A binnacle's drum-shaped stand needs a ring at its top to which the compass housing is screwed. The drum is 280 mm outside with a 1.5 mm wall, and is soldered to the ring. Above lies a flat flange, 340 mm in diameter and 6 mm thick, held by six M6 × 12 countersunk screws on a 312 mm circle, one of them dead aft; the ring should not show beyond it. A frame of magnets 263 mm across is later lowered through the ring into the drum. When crew catch hold of the hood, the joint carries 121 Nm. The piece stands in salt spray, must not be magnetic, and is made 100 times a year.

One piece has to seat a thin drum squarely and give thread to six screws. I sand cast it in brass CC754S and machine the seats; a pattern suits 100 a year, and turning it from solid would waste most of the metal.

- **Socket:** 13 mm deep, with 0.1 mm a side for the solder to be drawn through. Its wall is 4.9 mm, which casts well.
- **Bore:** 270 mm. It passes the 263 mm frame and leaves a ledge for the drum's end.
- **Flange:** 328 mm across, so it stays 6 mm inside the plate above. It is 6 mm thick, which the 12 mm screws fill after passing the 6 mm plate.

The moment pulls one screw with at most 121,000 / (3 × 156) = 260 N, which is light for M6 in 6 mm of brass. The outer edges are rounded by 3 and 4 mm.

The part in FreeCAD (millimetres):

```python
"""Pedestal ring, drawn upside down: the face that meets the flat flange above is at z = 0, and the drum's socket opens toward +z."""

import math

import FreeCAD as App
import Part
from FreeCAD import Vector

GAP = 0.1  # a side, so that a seat draws its solder through; a drum's seat is cut to suit its measured girth
PEDESTAL_R = 140
RING_R, RING_BORE_R, RING_T = 164, 135, 6
SOCKET_R, SOCKET_H, SOCKET_ROUND, EDGE_ROUND = 145, 13, 4, 3
HOLES = 6
FLANGE_SCREW_R = 156


def line(x1, z1, x2, z2):
    return Part.LineSegment(Vector(x1, 0, z1), Vector(x2, 0, z2)).toShape()


def arc(x, z, radius, start):
    """A quarter circle about (x, z) in the XZ plane, its angles measured from +x toward +z."""
    points = []
    for angle in (start, start + 45, start + 90):
        a = math.radians(angle)
        points.append(Vector(x + radius * math.cos(a), 0, z + radius * math.sin(a)))
    return Part.Arc(*points).toShape()


def socket_ring(outer, bore, thick):
    """A flange with a beaded socket for the pedestal."""
    seat, top = PEDESTAL_R + GAP, thick + SOCKET_H
    profile = Part.Wire([
        line(bore, 0, outer, 0),
        line(outer, 0, outer, thick - EDGE_ROUND),
        arc(outer - EDGE_ROUND, thick - EDGE_ROUND, EDGE_ROUND, 0),
        line(outer - EDGE_ROUND, thick, SOCKET_R + EDGE_ROUND, thick),
        arc(SOCKET_R + EDGE_ROUND, thick + EDGE_ROUND, EDGE_ROUND, 180),
        line(SOCKET_R, thick + EDGE_ROUND, SOCKET_R, top - SOCKET_ROUND),
        arc(SOCKET_R - SOCKET_ROUND, top - SOCKET_ROUND, SOCKET_ROUND, 0),
        line(SOCKET_R - SOCKET_ROUND, top, seat, top),
        line(seat, top, seat, thick),
        line(seat, thick, bore, thick),
        line(bore, thick, bore, 0),
    ])
    return Part.Face(profile).revolve(Vector(0, 0, 0), Vector(0, 0, 1), 360)


screw_holes = []
for i in range(HOLES):
    a = math.radians(30 + i * 360 / HOLES)
    centre = Vector(FLANGE_SCREW_R * math.cos(a), FLANGE_SCREW_R * math.sin(a), 0)
    screw_holes.append(Part.makeCylinder(6 / 2, RING_T, centre))

result = socket_ring(RING_R, RING_BORE_R, RING_T).cut(screw_holes)
Part.show(result)
```
